A motor controller in a closed robot body has to lose its heat through the aluminium floor. This block carries the circuit board and leads the heat down.

Positions are from the board's centre, x along its length.

- Board: 75 × 59 mm, held by M3 × 10 screws on a 66 × 50 mm rectangle, over spacers 4 mm high. It is 1.6 mm thick.
- The hot transistors lie in a strip 70 mm long and 9 mm wide, centred at y 10. A gap pad 1.2 mm thick goes under it and must be squeezed to 1 mm.
- Elsewhere, connector pins stand 1.5 mm below the board; the nearest row is at y 18.5. They must not touch metal.
- Floor: 3.04 mm thick, with M4 × 8 screws from below at (−20, −20), (20, −20) and (0, 22).
- 200 a year.

Metal should come close to the board only under the transistors, so the block is a plate with one ridge. It starts as 6061-T6 flat bar, 63.5 × 9.525 mm, sawn to 76 mm. Both sides are milled down 3 mm and leave a ridge 9 mm wide at y 10. The underside keeps the bar's flat face, and about 48 cm² of it rests on the floor.

The heights follow from the spacers. They stand on the lower surface, so the gap over the ridge is 4 − 3 = 1 mm, which squeezes the pad as asked. Under the connector pins 2.5 mm of air remains, and the ridge ends at y 14.5, 4 mm short of the nearest row.

The base is 6.5 mm thick. The floor screws enter it by 5 mm and the board screws by 4.4 mm, so seven tapped through holes do without nuts.

The part in CadQuery (millimetres):

```python
"""Heat sink."""

import cadquery as cq

BOARD_SCREWS = (66, 50)
SINK_L, SINK_W, SINK_H, SINK_BASE = 76, 63.5, 9.525, 6.525
RIDGE_Y, RIDGE_W = 10, 9  # under the transistors
SINK_SCREWS = ((-20, -20), (20, -20), (0, 22))
UP = (True, True, False)


sink = (
    cq.Workplane("XY")
    .box(SINK_L, SINK_W, SINK_BASE, centered=UP)
    .moveTo(0, RIDGE_Y)
    .box(SINK_L, RIDGE_W, SINK_H, centered=UP)
    .copyWorkplane(cq.Workplane("XY", origin=(0, 0, SINK_H)))
    .rarray(*BOARD_SCREWS, 2, 2)  # tapped M3
    .hole(3)
    .pushPoints(SINK_SCREWS)  # tapped M4
    .hole(4)
)

result = sink
```
